A model-size robot car needs one support for its rear axle and its drive motor, so that their gears keep a 21.5 mm centre distance. Take the datum on the base plate under the axle's middle. The axle lies 11 mm up, in two flanged bearings (5 x 8 x 2.5, flange 9.2 x 0.6) whose outer faces are 41.5 mm to the right and 40.9 to the left. The motor, 25 mm in diameter, lies across the car with its axis 19.6 mm ahead and 19.7 up; its face has a 7 mm boss and two M3 holes 17 mm apart. Its gear, 29 mm in diameter, starts 32 mm right of the middle. M3 holes in the base lie at 0 and ±24 mm under the axle, and 3 and 21 to the right under the motor. A bearing may see 63 N upward; 3,000 are needed a year.

One bent piece carries all three seats, so the centre distance does not depend on how it is bolted down. It is aluminium 5052-H32, 2.28 mm thick, laser-cut, with two ears and a motor cheek bent up. Both bearing seats are then reamed to 7.99 mm in one jig, which lines them up for a light press.

The ears have round tops of 6 mm radius, leaving 2 mm around each bearing, and the flanges rest on their outer faces. The floor widens from 12 mm at the ear to 15.5 mm at the first bolt, where the wheel's load bends it most: 63 N x 13.5 mm / 13.4 mm³ = 63 MPa at the nut's edge.

The cheek's outer face stands 0.7 mm from the gear, so the motor screws are countersunk. A round relief separates the cheek's bend from the axle strip. Five M3 holes match the base.

CAD program (FreeCAD, mm):

```python
"""Motor bracket."""

import math
import FreeCAD as App
import Part
from FreeCAD import Vector

RIGHT, LEFT = -1, 1
SIDES = (RIGHT, LEFT)
TYRE_D = 65
AXLE_Z = TYRE_D / 2
M3_HOLE = 3.4
MIDDLE_POST = 22
BASE_TOP = AXLE_Z - MIDDLE_POST / 2
MODULE, MOTOR_TEETH, AXLE_TEETH = 0.5, 56, 30
GEAR_CENTRES = MODULE * (MOTOR_TEETH + AXLE_TEETH) / 2
MOTOR_RISE = 24  # degrees above the axle
MOTOR_Y = -GEAR_CENTRES * math.cos(math.radians(MOTOR_RISE))
MOTOR_Z = AXLE_Z + GEAR_CENTRES * math.sin(math.radians(MOTOR_RISE))
MOTOR_HOLES = 17
AXLE_D = 5
AXLE_L = 103
REAR_BEARING = (AXLE_D, 8, 2.5)  # MF85: bore, outside, width
FLANGE_T = 0.6
BEARING_SEAT = REAR_BEARING[1] - 0.01  # a light press, up to the flange
COUPLING_L = 17
COUPLING_BORE_L = 10
COUPLING_X = AXLE_L / 2 - COUPLING_BORE_L
AXLE_FLOAT = 0.6  # from the left bearing to its coupling; it takes the scatter of the bracket's bends
BRACKET_T, EAR_R = 2.28, 6  # sheet gauge; half width of the bearing ears
EAR_X = {RIGHT: FLANGE_T - COUPLING_X, LEFT: COUPLING_X - FLANGE_T - AXLE_FLOAT}  # the ears' outer faces
BRACKET_REAR, BRACKET_WAIST = 4.5, 29
TONGUE_Y, TONGUE_X, TONGUE_END = -11, 30.5, 35.5  # the floor widens from each ear to its first bolt, where the wheel's load bends it most
BRACKET_STRIP = ((BRACKET_WAIST, BRACKET_REAR), (BRACKET_WAIST + 1.5, EAR_R), (TONGUE_END, EAR_R), (TONGUE_END, -EAR_R), (TONGUE_X, TONGUE_Y, 4))
CHEEK_X, CHEEK_HALF, CHEEK_CROWN = -31.3, 11.5, 1.5  # outer face of the motor cheek
FLOOR_X, RELIEF_X, RELIEF_W = 3, -25, 2.3  # the floor under the motor, and the relief between cheek and tongue
CHEEK_FRONT, CHEEK_REAR, CHEEK_FOOT = MOTOR_Y - CHEEK_HALF, MOTOR_Y + CHEEK_HALF, TONGUE_Y - RELIEF_W
CHEEK_FLARE = (6, 12)  # heights between which the cheek widens from its foot
RELIEF_R = RELIEF_W / 2
BRACKET_FLOOR = (
    (FLOOR_X, TONGUE_Y), (FLOOR_X, CHEEK_FRONT, 3), (RELIEF_X, CHEEK_FRONT), (RELIEF_X, CHEEK_FOOT),
    (RELIEF_X + RELIEF_R, CHEEK_FOOT, RELIEF_R), (RELIEF_X + RELIEF_R, TONGUE_Y, RELIEF_R),  # round end of the relief
)
BOSS_HOLE, MOTOR_SCREW_HOLE, SINK_D = 7.2, 3.2, 6.3  # countersinks for ISO 7046 M3
BRACKET_BOLTS = [(-24, 0), (0, 0), (24, 0), (-21, MOTOR_Y), (-3, MOTOR_Y)]
HUB_SEAT_Z = 10.5
REAR_WHEEL_X = COUPLING_X + COUPLING_L - HUB_SEAT_Z  # a rear wheel's inner face

X, Y, Z = Vector(1, 0, 0), Vector(0, 1, 0), Vector(0, 0, 1)


def outline(corners, x_dir=X, y_dir=Y):
    """A face through the corners; a third number is that corner's radius."""
    points = [x_dir * corner[0] + y_dir * corner[1] for corner in corners]
    rounds = []
    for i, (_, _, *radius) in enumerate(corners):
        point = points[i]
        if not radius:
            rounds.append((point, None, point))
            continue
        r = radius[0]
        back = (points[i - 1] - point).normalize()
        ahead = (points[(i + 1) % len(points)] - point).normalize()
        half = back.getAngle(ahead) / 2
        inward = (back + ahead).normalize()
        reach = r / math.tan(half)
        rounds.append((point + back * reach, point + inward * (r / math.sin(half) - r), point + ahead * reach))
    edges = []
    for i, (start, middle, end) in enumerate(rounds):
        last = rounds[i - 1][2]
        if (start - last).Length > 1e-6:  # full rounds leave no straight between their arcs
            edges.append(Part.LineSegment(last, start).toShape())
        if middle is not None:
            edges.append(Part.Arc(start, middle, end).toShape())
    return Part.Face(Part.Wire(edges))


def bracket_floor():
    """The flat part of the bracket, between its three bends."""
    other_side = [(-x, *rest) for x, *rest in reversed(BRACKET_STRIP)]
    return outline([*BRACKET_STRIP, *BRACKET_FLOOR, *other_side])


def ear_outline():
    """A bearing ear with its round top: y, and height over the base plate."""
    top = AXLE_Z - BASE_TOP + EAR_R
    return [(-EAR_R, -BRACKET_T), (EAR_R, -BRACKET_T), (EAR_R, top, EAR_R), (-EAR_R, top, EAR_R)]


def cheek_outline():
    """The motor cheek with its round top: y, and height over the base plate."""
    low, high = CHEEK_FLARE
    top = MOTOR_Z - BASE_TOP + CHEEK_CROWN + CHEEK_HALF
    return [
        (CHEEK_FRONT, -BRACKET_T), (CHEEK_FOOT, -BRACKET_T), (CHEEK_FOOT, low), (CHEEK_REAR, high),
        (CHEEK_REAR, top, CHEEK_HALF), (CHEEK_FRONT, top, CHEEK_HALF),
    ]


def flange(root, face, corners):
    """A flange that leaves the bracket's floor at x = root, stands with its outer side at x = face and is trimmed to the corners."""
    t, inner = BRACKET_T, face - math.copysign(BRACKET_T, face)
    front, rear = min(c[0] for c in corners) - t, max(c[0] for c in corners) + t
    height = max(c[1] for c in corners) + t
    section = outline([(root, 0), (face, 0, 2 * t), (face, height), (inner, height), (inner, t, t), (root, t)], X, Z)
    sheet = section.translated(Y * front).extrude(Y * (rear - front))
    trim = outline(corners, Y, Z).translated(X * -REAR_WHEEL_X).extrude(X * (2 * REAR_WHEEL_X))
    return sheet.common(trim)


t, axle, motor = BRACKET_T, AXLE_Z - BASE_TOP, MOTOR_Z - BASE_TOP
cheek = flange(RELIEF_X, CHEEK_X, cheek_outline())
ears = [flange(side * TONGUE_END, EAR_X[side], ear_outline()) for side in SIDES]
bracket = bracket_floor().extrude(Z * t).multiFuse([*ears, cheek]).removeSplitter()

for x, y in BRACKET_BOLTS:
    bracket = bracket.cut(Part.makeCylinder(M3_HOLE / 2, t, Vector(x, y, 0)))
# seats of the MF85 bearings
bracket = bracket.cut(Part.makeCylinder(BEARING_SEAT / 2, 2 * REAR_WHEEL_X, Vector(-REAR_WHEEL_X, 0, axle), X))
bracket = bracket.cut(Part.makeCylinder(BOSS_HOLE / 2, t, Vector(CHEEK_X, MOTOR_Y, motor), X))
for z in (motor - MOTOR_HOLES / 2, motor + MOTOR_HOLES / 2):
    screw = Vector(CHEEK_X, MOTOR_Y, z)
    bracket = bracket.cut(Part.makeCylinder(MOTOR_SCREW_HOLE / 2, t, screw, X))
    bracket = bracket.cut(Part.makeCone(SINK_D / 2, MOTOR_SCREW_HOLE / 2, (SINK_D - MOTOR_SCREW_HOLE) / 2, screw, X))

result = bracket.removeSplitter()
Part.show(result)
```
